- Turns with the pan servo and carries a camera on its tilt axis; one a year.
- Datum: the top of the pan servo's horn, on its axis. The horn is 24 mm across, with M3 threads 8 mm to either side, in line with the tilt axis.
- The camera's cradle is 62 mm wide, centred on the pan axis. It swings ±90° and needs 30 mm clear below the tilt axis.
- One side of the cradle bolts to the tilt servo's horn, whose top stands 16 mm from the underside of the servo's ears.
- Tilt servo body: 40 × 20 mm, its middle 10 mm from the shaft. Ear screws (2.9 mm tapping) lie 48 × 10 mm apart. The body hangs downward.
- The other side turns on an 8 mm bush that projects 5.5 mm from the cradle.
- Camera and cradle weigh 0.15 kg; shocks reach 8 g.

A U bent from one strip joins both axes: 1.5 mm 5052, 42 mm wide, laser cut flat with all its holes and bent at 1.5 mm inside radius.

The arms are not symmetrical. The servo's arm stands 47 mm from the pan axis, which is the cradle's 31 mm plus 16 mm to the ears. The other stands at 34 mm, leaving 3 mm beside the cradle and letting the bush pass right through.

The tilt axis lies 42 mm up. The servo's lower screws are 34 mm below its shaft, so they land 8 mm above the base's underside, clear of the bend. The same height gives the camera its 30 mm.

The servo's opening is 41 × 21 mm with four 2.2 mm pilots. That arm is 66 mm high, 10 mm past the upper screws. The other is 52 mm high, with an 8.4 mm hole for the bush and three slots of 26 × 7 mm. Two 3.4 mm holes take the horn's screws.

CAD program (OpenSCAD, mm):

```openscad
// Yoke. The origin is the top of the pan servo's horn, on its axis; Y points up, and X runs along the tilt axis toward the tilt servo.

$fn = 96;
eps = 0.01;

CLEAR = 3.4;  // M3 clearance hole, ISO 273
SMALL_PILOT = 2.2;
BRACKET_T = 1.5;
BRACKET_R = 1.5;
SERVO = [40, 20, 27];  // standard hobby servo; the height is below its ears
SERVO_HOLES = [48, 10];
SERVO_SHAFT_OUT = 10;
HORN_SCREW_R = 8;
SERVO_SCREWS = [for (u = [-1, 1], v = [-1, 1]) [SERVO_SHAFT_OUT + u * SERVO_HOLES[0] / 2, v * SERVO_HOLES[1] / 2]];
YOKE_W = 42;
YOKE_H = 66;
YOKE_Y = [-34, 47];
TILT_UP = 42;
TILT_BUSH = [8, 4.2, 5.5];  // outside, bore, length; it is screwed to the cradle and turns in the yoke
YOKE_SLOT = [26, 7];

// The space between the yoke's arms, grown by so much at the sides and bottom.
module trough(grow, top) {
    hull() {
        for (x = [YOKE_Y[0] + BRACKET_R, YOKE_Y[1] - BRACKET_R])
            translate([x, BRACKET_T + BRACKET_R])
                circle(BRACKET_R + grow);
        translate([YOKE_Y[0] - grow, top - 1])
            square([YOKE_Y[1] - YOKE_Y[0] + 2 * grow, 1]);
    }
}

// The section of the bent sheet, with its shorter arm on the bush side.
module folded() {
    difference() {
        trough(BRACKET_T, YOKE_H);
        trough(0, YOKE_H + 2);
        translate([YOKE_Y[0] - BRACKET_T - 1, TILT_UP + 10])
            square([BRACKET_T + 2, YOKE_H]);
    }
}

// The opening and four pilot holes for a servo whose shaft stands on the origin.
module servo_seat() {
    linear_extrude(4 * BRACKET_T, center = true) {
        translate([SERVO_SHAFT_OUT, 0])
            square([SERVO[0] + 1, SERVO[1] + 1], center = true);
        for (p = SERVO_SCREWS)
            translate(p)
                circle(d = SMALL_PILOT);
    }
}

module slot(length, width) {
    hull()
        for (side = [-1, 1])
            translate([side * (length - width) / 2, 0])
                circle(d = width);
}

difference() {
    linear_extrude(YOKE_W, center = true)
        folded();

    for (x = [-HORN_SCREW_R, HORN_SCREW_R])
        translate([x, BRACKET_T / 2, 0])
            rotate([90, 0, 0])
                cylinder(d = CLEAR, h = 2 * BRACKET_T, center = true);

    translate([YOKE_Y[1], TILT_UP, 0])
        rotate([0, 90, 0])
            rotate([0, 0, -90])
                servo_seat();

    translate([YOKE_Y[0] - 2 * BRACKET_T, 0, 0])
        rotate([90, 0, 90])
            linear_extrude(2 * BRACKET_T + eps) {
                translate([TILT_UP, 0])
                    circle(d = TILT_BUSH[0] + 0.4);
                for (i = [-1:1])
                    translate([TILT_UP / 2, i * YOKE_W / 3.5])
                        slot(YOKE_SLOT[0], YOKE_SLOT[1]);
            }
}
```
